- Clamp the outer rings of a bearing pair (22 mm outside) into a block, against up to 600 N of thrust, and carry a snap-in plastic stop on the open side.
- The block has a 40 mm recess, 4.8 mm deep; the bearings' face stands 0.8 mm above its floor. The pair may be up to 0.5 mm narrower than nominal.
- Four M3 countersunk screws on a 22 mm square about the axis.
- A screw, up to 12.7 mm across, turns in the middle; touch only the outer ring.
- The stop has a 16.4 mm neck, 2 mm long, then a 17.2 mm barb that ends 3.6 mm in.
- Nothing may stand proud of the block's face.
- Indoors, greased bearings; 36 a year, half of which only cover a floating bearing and carry the stop.

Flush with the block and resting on bearings 4 mm down, the cap is 4 mm thick. It then hangs 0.8 mm over the recess floor, so a pair 0.5 mm under width is still clamped. It is turned from aluminium bar to 39.9 mm, 0.1 mm under the recess, then drilled and countersunk.

The bore has two steps. A 16.5 mm lip, 1.8 mm long, lets the stop's neck through. Behind it a 17.5 mm relief gives the 17.2 mm barb room to open, and leaves a ring from 17.5 to 22 mm that presses on the outer race only.

The unsupported gap means that hard tightening would dish the cap. At 0.4 N m each M3 pulls about 0.4 / (0.2 × 0.003) = 670 N. Four give 2.7 kN, well above the 600 N thrust.

The model, in OpenSCAD:

```openscad
// Bearing cap. Its outer face lies on z = 0, and z points into the block, toward the bearings.

$fn = 96;
eps = 0.01;

CLEAR = [[2, 2.2], [3, 3.4], [4, 4.5], [5, 5.5], [6, 6.6]];
SINK = 2.24;  // ISO 10642 head over its thread's diameter
LEAD_IN = 0.5;

// The corners of an a by b pattern about x, y.
function grid(a, b, x = 0, y = 0) =
    [for (c = [[-1, -1], [1, -1], [1, 1], [-1, 1]]) [x + c[0] * a / 2, y + c[1] * b / 2]];

CAP_D = 40;
CAP_T = 4;
CAP_PLAY = 0.1;
CAP_HOLES = grid(22, 22);
CAP_BORE = 16.5;
CAP_LIP = 1.8;
CAP_RELIEF = 17.5;

// An outline of (diameter, z) corners revolved about z.
module turned(corners) {
    rotate_extrude()
        polygon([for (c = corners) [c[0] / 2, c[1]]]);
}

// A flat-bottomed bore with a lead-in at its mouth, going up from z = 0.
module seat(d, depth, lead = LEAD_IN) {
    turned([
        [0, -eps], [d + 2 * lead, -eps], [d + 2 * lead, 0],
        [d, lead], [d, depth], [0, depth]
    ]);
}

// Clearance and countersink for an ISO 10642 screw, going up from z = 0.
module sunk_hole(d, depth) {
    clear = lookup(d, CLEAR);
    turned([
        [0, -eps], [SINK * d, -eps], [SINK * d, 0],
        [clear, (SINK * d - clear) / 2], [clear, depth], [0, depth]
    ]);
}

difference() {
    d = CAP_D - CAP_PLAY;
    turned([[0, 0], [d, 0], [d, CAP_T - LEAD_IN], [d - 2 * LEAD_IN, CAP_T], [0, CAP_T]]);

    translate([0, 0, CAP_LIP])
        cylinder(d = CAP_RELIEF, h = CAP_T - CAP_LIP + eps);
    seat(CAP_BORE, CAP_T + eps);
    for (p = CAP_HOLES)
        translate(p)
            sunk_hole(3, CAP_T + eps);
}
```
